The bending wrist of a welding robot sits in a fork. A drive carries it on the left; this part is the pivot on the right.

- Measure outward along the bend axis from the wrist's centre.
- Wrist bearing: 25 x 47 x 12 mm, from 29 to 41 mm. Its inner ring must be held both ways.
- Fork member: from 45.5 to 64 mm, bored 48 mm, with four M4 threads on a 59 mm circle in its outer face. The pivot goes in from outside, once the wrist is in place.
- The left side fixes the axis; the fork's bore may lie slightly off it.
- Keep clear of the torch cable, inside 22 mm, and end by 75 mm.
- Radial load: 450 N peak.
- Annual need: 500.

Strength settles little here. With 450 N at the middle of the bearing, 6 mm from the shoulder, the 25 mm seat sees about 2 MPa. Fit and access shape the part, so I turn it from C45 bar.

The 25.005 mm seat grips the bearing's inner ring. A 30 mm shoulder stops the ring on one side, and a groove for a 25 x 1.2 circlip holds it on the other.

In the fork the body is 47.7 mm in a 48 mm bore. That play lets the pivot settle on the axis that the drive has set, before its screws are tightened; their friction then carries the load.

The head is 69 mm across and 7 mm thick, with counterbores 4 mm deep that sink the M4 heads flush. A 14 mm bore runs through the piece.

CAD program (FreeCAD, mm):

```python
"""Trunnion."""

import math
import FreeCAD as App
import Part
from FreeCAD import Vector

Z = Vector(0, 0, 1)
LEAD_IN = 0.5


def polar(r, angle):
    return r * math.cos(math.radians(angle)), r * math.sin(math.radians(angle))


def ring(pcd, count, start=0):
    return [polar(pcd / 2, start + 360 * k / count) for k in range(count)]


def spin(points):
    """Revolves (radius, height) about the z axis."""
    corners = [Vector(r, 0, z) for r, z in points]
    return Part.Face(Part.makePolygon(corners + corners[:1])).revolve(Vector(0, 0, 0), Z, 360)


RIGHT_OUT = -64
TRUNNION_D = 48
TRUNNION_TIP, TRUNNION_BEARING = 26, 29
# The closed half section (radius, z), with its square outer edges chamfered
TRUNNION = [
    (14 / 2 + LEAD_IN, TRUNNION_TIP),
    (25.005 / 2 - LEAD_IN, TRUNNION_TIP),
    (25.005 / 2, TRUNNION_TIP + LEAD_IN),
    (25.005 / 2, 41),
    (30 / 2 - LEAD_IN, 41),
    (30 / 2, 41 + LEAD_IN),
    (30 / 2, 46),
    ((TRUNNION_D - 0.3) / 2 - LEAD_IN, 46),
    ((TRUNNION_D - 0.3) / 2, 46 + LEAD_IN),
    ((TRUNNION_D - 0.3) / 2, -RIGHT_OUT),
    (69 / 2 - LEAD_IN, -RIGHT_OUT),
    (69 / 2, -RIGHT_OUT + LEAD_IN),
    (69 / 2, 71 - LEAD_IN),
    (69 / 2 - LEAD_IN, 71),
    (14 / 2 + LEAD_IN, 71),
    (14 / 2, 71 - LEAD_IN),
    (14 / 2, TRUNNION_TIP + LEAD_IN),
]  # it finds the bend axis before its screws are tightened
TRUNNION_GROOVE = (23.9, TRUNNION_BEARING - 1.3, TRUNNION_BEARING)  # for the circlip DIN 471 25x1.2 that keeps the bearing on: diameter, from, to
TRUNNION_BOLTS = ring(59, 4, 45)

part = spin(TRUNNION)

d, z0, z1 = TRUNNION_GROOVE
part = part.cut(spin([(d / 2, z0), (d, z0), (d, z1), (d / 2, z1)]))

for x, y in TRUNNION_BOLTS:
    part = part.cut(Part.makeCylinder(4.5 / 2, 3.5 + 5, Vector(x, y, 67 - 3.5)))
    part = part.cut(Part.makeCylinder(7.5 / 2, 5, Vector(x, y, 67)))

result = part
Part.show(result)
```
